- Grips one ISO30 tool holder in a router's tool rack. X = 0 is a 3 mm high step on the bar behind it; Z = 0 is the bar's face, which ends at X 30.
- Holder: axis at X 86, entering from the front. Flange 50 mm; 60 degree V groove, 44.3 mm across and 3.46 mm wide at the root, middle at Z 6.5. Weight 20 N.
- Pushing it in or out takes 150 N at most. It must stay put against 10 N, without rattle.
- Steel core, made separately and set flush in this part's underside: 8 mm high from Z 0, with a springy leaf up each arm and a 3 mm cross hole in each jaw and in the yoke that joins the arms. Screw seats at X 8.5, Y ±21; heads 10 mm across, tops at Z 10.
- Neighbours every 105 mm.
- Dry running, in wood and aluminium dust.
- 3,600 a year.

PA6 runs dry against a steel flange, and at 3,600 a year a mould pays. The nylon forms the seat and noses; the core takes the screws' clamping and shares the springing.

The mouth is 48 mm between round noses, so the flange springs each arm 1 mm aside. Once it is seated, each nose stays sprung by 0.3 mm, which stops rattle. I estimate 90 N to snap in; that needs a test. A slot behind the seat frees the arms to bend.

A rib carries the weight in the V groove, with 0.2 mm of play at each flank and 0.32 mm at its crest. The mould parts at that crest, halfway up the 13 mm height, with 1 degree of draft both ways.

Pockets from below leave 2 mm outer walls. Small holes in the top are left by pins that hold the core down. Two pads on the back meet the step and square the fork.

The part in CadQuery (millimetres):

```python
"""Fork. z = 0 is the crest of its rib, 6.5 above the bar's face."""

import cadquery as cq
from math import cos, radians, sin, sqrt, tan

PITCH = 105
BAR_FRONT = 30
FORK_L, FORK_T, FORK_ROOT_W = 107.5, 13, 60
FORK_CORNER, PAD_H, PAD_W = 5, 0.5, 7  # two pads on its back meet the step
FORK_ARM, FORK_ARM_R = [(FORK_L, 29), (97, 37), (77, 38.5)], 100
SEAT_X, NOSE_R, LEAD_IN = 86, 4, 10
GRIP = 0.3  # a seated flange keeps each nose sprung so far aside
MOUTH = 48
FLANGE_D, GROOVE_D, GROOVE_W, GROOVE_ANGLE = 50, 44.3, 3.46, 60  # a router's ISO30 holder, without drive slots; V groove of DIN 69871, 59.3 over pins of 7
CREST_PLAY, FLANK_PLAY = 0.35, 0.2
RELIEF_X, RELIEF_R, RELIEF_ANGLE = 41, 7, 8
NICK, NICK_W = [(90.5, 20), (89, 31)], 1.2
FORK_SCREW_X, FORK_SCREW_PITCH, FORK_CBORE = 8.5, 42, 12
SPARE_HOLE_X, SPARE_HOLE_D = 14.5, 4
PIN_HOLES = [(19.5, 21, 3.5), (57.5, 26, 4), (77.5, 30.5, 3)]  # x, y, diameter of the pins that hold the core down in the mould
FORK_WALL, SHEATH, CORING_R, DRAFT = 2, 1.2, 1, 1  # cored out from below
CORE_T = 8
EAR_BACK, EAR_FRONT, EAR_PROUD = 7.5, 18.5, 0.2
CORE_BACK, YOKE_FRONT, EYE_INNER, EYE_OUTER, CORE_CORNER, CORE_R = 2, 6, 13, 27.5, 3.5, 2
LEAF, LEAF_W, LEAF_R = [(16, 20), (40, 22), (80, 31), (92, 30.5)], 3.3, 40  # springs aside with its arm, and carries the tool on edge
CORE_JAW = [(68, 29), (75, 25), (85, 27), (93, 26), (107, 27.5), (96.5, 34.5), (90, 34.5), (86, 31)]  # backs the seat and the nose
KEY_D, KEY_X = 3, 93  # cross holes in the yoke and the jaws, which the nylon fills
NOSE = cq.Vector(SEAT_X + sqrt((FLANGE_D / 2 + NOSE_R - GRIP) ** 2 - (MOUTH / 2 + NOSE_R) ** 2), MOUTH / 2 + NOSE_R)  # centre of its round
FORK_SEATS = [(FORK_SCREW_X, side * FORK_SCREW_PITCH / 2) for side in (-1, 1)]


def both_sides(points):
    """A closed outline from its half at +Y, given from front to back."""
    return [*points, *[(x, -y) for x, y in points[::-1]]]


def core_plate():
    """The core before its cross holes."""
    flare = (FORK_ARM[-1][1] - FORK_ROOT_W / 2) / (FORK_ARM[-1][0] - FORK_CORNER)
    ear = [(x, FORK_ROOT_W / 2 + flare * (x - FORK_CORNER) + EAR_PROUD) for x in (EAR_FRONT, EAR_BACK)]
    back = [(EAR_BACK, EYE_OUTER), (CORE_BACK + CORE_CORNER, EYE_OUTER), (CORE_BACK, EYE_OUTER - CORE_CORNER)]
    leaf = cq.Wire.makePolygon([cq.Vector(*p) for p in LEAF]).fillet(LEAF_R).offset2D(LEAF_W / 2)[0]
    arm = (
        cq.Workplane()
        .polyline(CORE_JAW).close()
        .extrude(CORE_T)
        .edges("|Z").edges("not <X")
        .fillet(CORE_R / 2)
        .union(cq.Workplane().add(leaf).toPending().extrude(CORE_T))
    )
    yoke = (
        cq.Workplane()
        .polyline(both_sides([(YOKE_FRONT, EYE_INNER), (EAR_FRONT, EYE_INNER), *ear, *back])).close()
        .extrude(CORE_T)
    )
    inside = cq.selectors.BoxSelector((CORE_BACK + 1, 1 - EYE_OUTER, 0), (BAR_FRONT, EYE_OUTER - 1, CORE_T))
    return yoke.union(arm).union(arm.mirror("XZ")).edges("|Z").edges(inside).fillet(CORE_R)


def core_blank():
    """The core as the nylon meets it."""
    jaw_key = cq.Workplane("XZ", origin=(KEY_X, 0, CORE_T / 2)).circle(KEY_D / 2).extrude(PITCH, both=True)
    yoke_key = cq.Workplane("YZ", origin=(0, 0, CORE_T / 2)).circle(KEY_D / 2).extrude(PITCH, both=True)
    return core_plate().cut(jaw_key).cut(yoke_key)


def fork_outline():
    """The fork's plan before the seat is cut."""
    root, flare = FORK_ROOT_W / 2, RELIEF_R + (SEAT_X - RELIEF_X) * tan(radians(RELIEF_ANGLE))
    arms = both_sides([*FORK_ARM, (FORK_CORNER, root), (PAD_H, root - FORK_CORNER)])
    relief = both_sides([(SEAT_X, flare), (RELIEF_X, RELIEF_R)])
    return (
        cq.Sketch()
        .polygon([*arms, arms[0]])
        .vertices(">Y or <Y").fillet(FORK_ARM_R).reset()
        .push([(RELIEF_X, 0)]).circle(RELIEF_R, mode="s").reset()
        .polygon([*relief, relief[0]], mode="s")
        .push([(FORK_L, 0)]).rect(FLANGE_D, FLANGE_D / 2, mode="s").reset()
        .clean()
    )


def fork_coring():
    """The pockets in the underside, which keep the walls even and the arms supple."""
    [arms] = fork_outline().push([(SEAT_X, 0)]).circle(FLANGE_D / 2, mode="s").reset().clean()
    sheath = core_plate().faces("<Z").val().outerWire().offset2D(SHEATH + CORING_R)[0]
    plan = (
        cq.Sketch()
        .face(arms.outerWire().offset2D(-FORK_WALL - CORING_R)[0])
        .face(sheath, mode="s")
        .rect(2 * SEAT_X, PITCH, mode="i")
        .clean()
    )
    pockets = cq.Sketch()
    for pocket in plan:
        pockets = pockets.face(pocket.outerWire().offset2D(CORING_R)[0])
    return (
        cq.Workplane()
        .placeSketch(pockets)
        .extrude(FORK_T - FORK_WALL, taper=DRAFT)
        .edges(">Z")
        .fillet(FORK_WALL / 4)
        .translate((0, 0, -FORK_T / 2))
    )


half, flange_r = FORK_T / 2, FLANGE_D / 2
slope, flank = tan(radians(DRAFT)), tan(radians(GROOVE_ANGLE / 2))
rib_r = GROOVE_D / 2 + CREST_PLAY
crest, foot = (GROOVE_W / 2 - FLANK_PLAY + (r - GROOVE_D / 2) * flank for r in (rib_r, flange_r))
upper = [(rib_r, crest), (flange_r, foot), (flange_r + slope * (half - foot), half)]
jaw = [*upper[::-1], (rib_r - slope * crest, 0), *[(r, -z) for r, z in upper]]
section = [*jaw, (0, -half), (0, half)]
up = cq.Vector(0, 0, 1)
across = cq.Vector(-sin(radians(LEAD_IN)), cos(radians(LEAD_IN)))
mouth = cq.Plane(NOSE - across * (flange_r + NOSE_R), across, across.cross(up))
nick = [cq.Vector(*p) for p in NICK]
along = nick[1] - nick[0]
nick_plane = cq.Plane(nick[0], along, along.cross(up))
ahead = cq.Workplane(nick_plane).rect(2 * PITCH, 2 * PITCH).extrude(PITCH)

# one half, as far forward as the nick, with the rib that enters the holder's groove
seat = (
    cq.Workplane("XZ", origin=(SEAT_X, 0, 0))
    .polyline(section).close()
    .revolve(180, (0, 0, 0), (0, 1, 0))
    .cut(ahead)
)

# the lead-in, and the round nose as far back as the nick
entry = (
    cq.Workplane(mouth)
    .polyline(section).close()
    .revolve(90, (flange_r + NOSE_R, 0, 0), (flange_r + NOSE_R, -1, 0))
    .union(cq.Workplane(mouth).polyline(section).close().extrude(flange_r))
    .intersect(ahead)
)

nick_slot = (
    cq.Workplane(cq.Plane((nick[0] + nick[1]) * 0.5, along, up))
    .slot2D(along.Length + NICK_W, NICK_W)
    .extrude(half, taper=-DRAFT)
)
fork = (
    cq.Workplane()
    .placeSketch(fork_outline())
    .extrude(half, taper=DRAFT)
    .cut(nick_slot)
    .cut(nick_slot.mirror("XZ"))
)
fork = fork.union(fork.mirror("XY"))
fork = fork.union(cq.Workplane().pushPoints([(PAD_H, y) for _, y in FORK_SEATS]).box(2 * PAD_H, PAD_W, FORK_T))
for room in (seat, entry):
    fork = fork.cut(room).cut(room.mirror("XZ"))
fork = fork.cut(fork_coring())
fork = fork.cut(core_blank().translate((0, 0, -half)))
for x, y, d in [*PIN_HOLES, (*FORK_SEATS[1], FORK_CBORE)]:
    fork = fork.cut(
        cq.Workplane(origin=(0, 0, half)).pushPoints([(x, y), (x, -y)]).circle(d / 2).extrude(CORE_T - FORK_T)
    )
fork = fork.cut(cq.Workplane(origin=(SPARE_HOLE_X, 0, 0)).circle(SPARE_HOLE_D / 2).extrude(FORK_T, both=True))

result = fork
```
